This wall parts the gears of a sealed robot joint from its motor and carries the motor's front bearing. Depth z runs rearward from the front joint face; angles run clockwise from the right, seen from the front.

- Housings with 108 mm bores meet it at z = 0 and z = 12.5, with face O-rings out to 110.8 mm. The rear bore is 2.7 mm deep, round a 105.3 mm stator plate.
- On a 118 mm circle: eight M4 screws pass 18° either side of 0, 90, 180 and 270°; two M4 × 10 enter from the front at 0 and 180°; 3 mm dowels sit at 270° (front) and 90° (rear).
- Ring gear: 105.97 mm outside, back face at z = 3.4, six M2.5 screws (from 0°) and two 3 mm dowels (90, 270°) on 100 mm; 90 N m.
- Bearing: 37 × 7, front at z = 6.55, clamped by an M38 × 0.75 ring, 2.6 long.
- Magnets push the rotor off centre with 2,000 N/mm.
- Planets end at z = 3.3; a rotor disc, bore 43, starts at z = 6.8.
- 1,200 a year.

Stiffness decides this part: the wall must resist the magnets' 2,000 N/mm, with only 3.5 mm between planets and rotor disc. A 0.5 mm gap on each side leaves a web 2.5 mm thick. It is estimated at 7,850 N/mm, nearly four times the need, and is to be tested.

The bearing sits in a 42 mm hub that reaches through the disc's 43 mm bore. A lip with a 34 mm hole stops it at the back, and the thread lies in front, so the outer ring is clamped both ways.

Aluminium 7075-T6 is turned and milled. Spigots of 107.97 mm on both sides centre the housings. The gear's torque puts 90 / 0.05 / 2 = 900 N on each dowel, so these holes are reamed 0.02 mm tight, together with the ring gear.

Metal reaches 125 mm only in four lugs round the screws. Between them the wall is milled down to 113.5 mm to save mass.

The model, in CadQuery:

```python
"""Bulkhead. Its front joint face lies at z = 0; Z_... is a depth behind the actuator's front face, which is 36 mm further forward."""

import math
import cadquery as cq


def spaced(count, first=0):
    return tuple(first + 360 / count * k for k in range(count))


def paired(centres, *offsets):
    return tuple(c + side * o for c in centres for o in offsets for side in (-1, 1))


def polar(r, angle):
    return r * math.cos(math.radians(angle)), r * math.sin(math.radians(angle))


EDGE = 0.3
MOUTH = 0.2
PILOT_SLIP = 0.03
SEAT_SLIP = 0.01  # of a bearing's ring that is clamped
PIN_TIGHT = 0.02
RELIEF_W = 1.3
RELIEF_OUT = 0.2
SUNK_D = 5.6
DRILL_POINT = 140
GLAND_W = 1.4
OUTER_D = 125
DRUM_D = 113.5
GEAR_L = 36
BULK_L = 12.5
Z_BULK = GEAR_L
Z_STATOR = Z_BULK + BULK_L
LUGS, LUG_TIP, LUG_ROOT = spaced(4), 20, 24.5  # half angles of a lug at its tip and root
LUG_FILLET = 3
LUG_PCD = 118
TIE_ANGLES = paired(LUGS, 18)
TIE_HOLES = dict(d=4.3, pcd=LUG_PCD, angles=TIE_ANGLES)
MOTOR_SEATS = dict(d=4.3, pcd=LUG_PCD, angles=spaced(2), head=(5.7, 8.5))
BULK_DOWEL, STATOR_DOWEL = (dict(d=3, pcd=LUG_PCD, angles=(a,), depth=4.5) for a in (270, 90))  # one in front of each section
SPIGOT_D = 108
SPIGOT_BORE = 106
SPIGOT_L = 2.5
GLAND_D, PILOT_D = SPIGOT_D + 2 * GLAND_W, SPIGOT_D - PILOT_SLIP  # spigots and their seats are fine-turned to IT6 and masked when the part is anodised, as the bearings' seats are
IN_RING_D, IN_RING_L, Z_IN_RING = SPIGOT_BORE, 6, 33.4
IN_RING_PCD = 100
IN_RING_DOWEL_D = 3
IN_RING_SEATS = dict(d=2.7, pcd=IN_RING_PCD, angles=spaced(6), sink=SUNK_D)
WEB_DOWELS = dict(d=IN_RING_DOWEL_D - PIN_TIGHT, pcd=IN_RING_PCD, angles=spaced(2, 90))
B6805 = (25, 37, 7, 28.8)
FRONT_SEAT_D = B6805[1] + SEAT_SLIP
THREADED_RING_D = 38
AIR_GAP = 0.7
MAGNET_T = 2.5
MAGNET_SINK = 0.5
DISC_T = 3
Z_DISC = Z_STATOR - AIR_GAP - MAGNET_T + MAGNET_SINK - DISC_T
Z_FRONT_BEARING = 42.5
PRELOAD_SHIFT = 0.05  # a wave spring behind the rotor's rear bearing takes up the front bearing's play: its outer ring sits so much further back, which centres the rotor
Z_FRONT_SEAT = Z_FRONT_BEARING + PRELOAD_SHIFT
BEARING_HUB_D, BULK_HUB_L, BULK_HOLE_D, BULK_WELL_D, BULK_WEB_T = 42, BULK_L + SPIGOT_L, 34, 95, 2.5
BULK_GAP = 0.5  # to the front disc; the web takes the rest of the room, as it alone holds the rotor between its magnets
BULK_FLOOR = Z_DISC - BULK_GAP - Z_BULK
RING_SEAT_Z, BEARING_Z, WELL_Z = Z_IN_RING + IN_RING_L - Z_BULK, Z_FRONT_SEAT - Z_BULK, BULK_FLOOR - BULK_WEB_T
BULKHEAD = [(PILOT_D, -SPIGOT_L, EDGE), (PILOT_D, 0), (OUTER_D, 0, EDGE), (OUTER_D, BULK_L, EDGE), (PILOT_D, BULK_L), (PILOT_D, BULK_HUB_L, EDGE),
            (BULK_HOLE_D, BULK_HUB_L, EDGE), (BULK_HOLE_D, BEARING_Z + B6805[2]), (FRONT_SEAT_D, BEARING_Z + B6805[2]), (FRONT_SEAT_D, BEARING_Z + 1),
            (THREADED_RING_D, BEARING_Z + 1 - RELIEF_W), (THREADED_RING_D, WELL_Z, 0.1),
            (BULK_WELL_D, WELL_Z), (BULK_WELL_D, RING_SEAT_Z), (IN_RING_D, RING_SEAT_Z), (IN_RING_D, -SPIGOT_L, EDGE)]
BULK_RELIEF = (THREADED_RING_D + RELIEF_OUT, BEARING_Z + 1 - RELIEF_W)


def corners(section):
    """The section's (radius, z) points, with its chamfers."""
    points, out = [cq.Vector(p[0] / 2, p[1]) for p in section], []
    for k, (p, given) in enumerate(zip(points, section)):
        beside = (points[k - 1], points[(k + 1) % len(points)])
        out += [p + (q - p).normalized() * given[2] for q in beside] if len(given) > 2 else [p]
    return [(p.x, p.y) for p in out]


def revolved(points):
    return cq.Workplane("XZ").polyline(points).close().revolve(360, (0, 0, 0), (0, 1, 0))


def centres(h):
    return [polar(h["pcd"] / 2, a) for a in h["angles"]]


def from_back(z):
    """A workplane at z whose holes run toward the front."""
    return cq.Workplane("XY", origin=(0, 0, z))


def from_front(z):
    """A workplane at z whose holes run toward the back."""
    return cq.Workplane(cq.Plane((0, 0, z), (1, 0, 0), (0, 0, -1)))


def drum(length):
    """The drum with its four lugs, which have straight flanks."""
    tip, root, pitch = OUTER_D / 2, DRUM_D / 2, 360 / len(LUGS)
    outline = cq.Workplane("XY").moveTo(*polar(root, LUGS[0] - LUG_ROOT))
    for a in LUGS:
        outline = (
            outline.lineTo(*polar(tip, a - LUG_TIP))
            .threePointArc(polar(tip, a), polar(tip, a + LUG_TIP))
            .lineTo(*polar(root, a + LUG_ROOT))
            .threePointArc(polar(root, a + pitch / 2), polar(root, a + pitch - LUG_ROOT))
        )
    return (
        outline.close()
        .extrude(length)
        .edges("|Z")
        .filter(lambda e: abs(math.hypot(e.Center().x, e.Center().y) - root) < 0.01)
        .fillet(LUG_FILLET)
    )


def channels(length):
    """What is milled from between the lugs, leaving the seam's edges broken."""
    lugs = drum(length).faces("|Z").edges().chamfer(EDGE)
    return cq.Workplane("XY").circle(OUTER_D / 2 + 1).circle((GLAND_D + 1) / 2).extrude(length).cut(lugs)


def dowel_hole(h):
    """The cutter of a reamed blind hole that enters at z = 0, toward the back."""
    r, core, core_depth = h["d"] / 2, (h["d"] - 0.1) / 2, h["depth"] + 0.6
    point = core / math.tan(math.radians(DRILL_POINT / 2))
    return revolved([(0, 0), (r + MOUTH, 0), (r, MOUTH), (r, h["depth"]), (core, h["depth"]), (core, core_depth), (0, core_depth + point)])


part = revolved(corners(BULKHEAD)).cut(channels(BULK_L))

# room of the front rotor
part = part.cut(from_back(BULK_FLOOR).circle(SPIGOT_BORE / 2).circle(BEARING_HUB_D / 2).extrude(BULK_HUB_L))
part = part.cut(from_back(BULK_RELIEF[1]).circle(BULK_RELIEF[0] / 2).extrude(RELIEF_W))

part = (
    part.copyWorkplane(from_back(BULK_L))
    .pushPoints(centres(TIE_HOLES))
    .cskHole(TIE_HOLES["d"], TIE_HOLES["d"] + 2 * MOUTH, 90)
    .copyWorkplane(from_front(0))
    .pushPoints(centres(MOTOR_SEATS))
    .cboreHole(MOTOR_SEATS["d"], *MOTOR_SEATS["head"])
)
part = part.cut(dowel_hole(BULK_DOWEL).translate((*centres(BULK_DOWEL)[0], 0)))
part = part.cut(dowel_hole(STATOR_DOWEL).rotate((0, 0, 0), (1, 0, 0), 180).translate((*centres(STATOR_DOWEL)[0], BULK_L)))

part = (
    part.copyWorkplane(from_back(BULK_FLOOR))
    .pushPoints(centres(IN_RING_SEATS))
    .cskHole(IN_RING_SEATS["d"], IN_RING_SEATS["sink"], 90)
    .copyWorkplane(from_back(BULK_FLOOR))
    .pushPoints(centres(WEB_DOWELS))
    .cskHole(WEB_DOWELS["d"], WEB_DOWELS["d"] + 2 * MOUTH, 90)
    .copyWorkplane(from_front(RING_SEAT_Z))
    .pushPoints(centres(WEB_DOWELS))
    .cskHole(WEB_DOWELS["d"], WEB_DOWELS["d"] + 2 * MOUTH, 90)
)

result = part
```
